- Guides the 80 mm push rod of a cylinder where it leaves the front flange.
- The rod is hard chromed and ground to f7 (79.94 to 79.97). It slides 200 mm each way at 50 mm/s and does not turn.
- Seat in the steel flange: 92 bore, open at the rear (z = 0), with a shoulder at z = 40. At the hard stop the rod's own flange comes to 8 mm behind z = 0.
- Side load: up to 2.6 kN, from a 50 kg tool on the extended rod.
- Grease is fed into the space just ahead of the shoulder, and a wiper beyond it keeps dust out.
- Quantity: 200 a year.

A greased chromed rod under side load wants a bearing metal that runs well on chrome, so this is phosphor bronze. It is turned from cast tube, with outside and bore in one chucking to keep the 6 mm wall even.

The bush fills the 40 mm seat. With 1 mm chamfers at both ends, 38 mm of bore carries the rod: 2,600 N / (80 x 38) = 0.9 MPa, a low pressure at 50 mm/s.

The outside is 92.1, a press fit of 0.1 in the seat, and needs no screw or pin. Pressing closes the bore by about as much, so it is turned to 80.15 and ends near 80.05. That leaves roughly 0.1 mm for the rod and its grease. The outer chamfers lead the bush into its seat.

The model, in CadQuery:

```python
"""Rod bush."""

import cadquery as cq

LEAD_IN = 1  # chamfer on spigots, seats and shaft ends
BUSH_FIT = 0.1

ROD_D = 80
BUSH_D = 92
BUSH_L = 40
BUSH_PLAY = 0.05

result = (
    cq.Workplane("XY")
    .circle((BUSH_D + BUSH_FIT) / 2)
    .circle((ROD_D + BUSH_FIT + BUSH_PLAY) / 2)  # its bore closes by the press fit
    .extrude(BUSH_L)
    .faces("|Z")
    .edges()
    .chamfer(LEAD_IN)
)
```
